Our battery cell's aluminium case is not earthed and may take up a voltage, and cells stand clamped against each other on a metal cold plate. The case needs an electrical skin on its four sides and round its bottom edge.

The case is 173.9 x 71.5 mm with 3 mm radii on upright and bottom edges, and 203.9 mm high to the lid's top. A film patch, 0.1 mm thick, already covers 167.9 x 65.5 mm of its floor. A label will cover the lid to 0.2 mm from its edge. On the lid, keep at least 10 mm from the terminals.

Any joint on the sides or base must give 10 mm of creepage. The finished cell may be at most 72.7 mm thick and 175.1 mm wide, and the broad faces must stay flat under 3 kN. Heat leaves through the base, so keep that thin. Volume is 1,000,000 a year.

A dipped or sprayed coat can have pinholes at the edges, where the clamped cells need it most. The skin is a self-adhesive polyester film, 0.1 mm thick, wound once round the case as one uncut band.

Its ends lap by 15 mm, above the 10 mm asked for. The lap lies on a narrow face, so the broad faces stay flat at 71.7 mm over the film, and the width grows to 174.2 mm.

The overhang at the bottom is pleated and rolled in by 18 mm. The floor patch starts 3 mm from the case's edge, so the two overlap by 15 mm, and the rounded edge has no cut in it. The middle of the floor keeps only the patch, but it stands at least 0.1 mm off a flat cold plate. Left as air, that gap holds back as much heat as some 0.6 mm of film, over 137.9 x 35.5 mm or two fifths of the base. The cold plate's designer is therefore asked to bed each cell in a heat-conducting gap filler of at least 1 W/mK, laid as a paste 0.5 mm thick over the recess's area and pressed out by the cell. That fills the recess even where pleats of three plies deepen it to 0.3 mm, and at that depth the filler holds back only as much heat as some 0.05 mm of film. It belongs to the pack, so the model below shows only the wrap. At the top the film turns in by 2.5 mm over the lid, where the label holds it down.

The model, in CadQuery:

```python
"""Outer wrap. One uncut band, wound round the can and turned in over the bottom patch and the lid.

Heights start at the wrap's underside, 0.2 mm below the case.
"""

import cadquery as cq

WIDTH = 174.1
THICK = 71.7
SHOULDER = 204.5
CORNER_R = 3
FILM, HEM, WRAP_LAP, TURN_UNDER = 0.1, 2.5, 15, 18  # the wrap laps itself and the bottom patch by 15 for creepage
PATCH_T = 0.3
RULE_R = 0.5
CAN_W, CAN_T = WIDTH - 2 * FILM, THICK - 2 * FILM
LID_TOP = SHOULDER - PATCH_T - FILM
ON_FLOOR = (True, True, False)


def rounded_tub(width, thick, height, radius):
    return (
        cq.Workplane("XY")
        .box(width, thick, height, centered=ON_FLOOR)
        .edges("not >Z")
        .fillet(radius)
    )


# The pleats at its corners are drawn as one ply
wrap = rounded_tub(WIDTH, THICK, LID_TOP + FILM, CORNER_R + FILM)
lap = (
    cq.Workplane("XY", origin=(WIDTH / 2, 0, CORNER_R + FILM))
    .box(2 * FILM, WRAP_LAP, LID_TOP - CORNER_R, centered=ON_FLOOR)
)
wrap = wrap.union(lap)
wrap = wrap.cut(rounded_tub(CAN_W, CAN_T, LID_TOP - FILM, CORNER_R).translate((0, 0, FILM)))
for z, turn_in in ((0, TURN_UNDER), (LID_TOP, HEM)):
    opening = (
        cq.Workplane("XY", origin=(0, 0, z))
        .rect(CAN_W - 2 * turn_in, CAN_T - 2 * turn_in)
        .extrude(FILM)
        .edges("|Z")
        .fillet(RULE_R)
    )
    wrap = wrap.cut(opening)

result = wrap
```
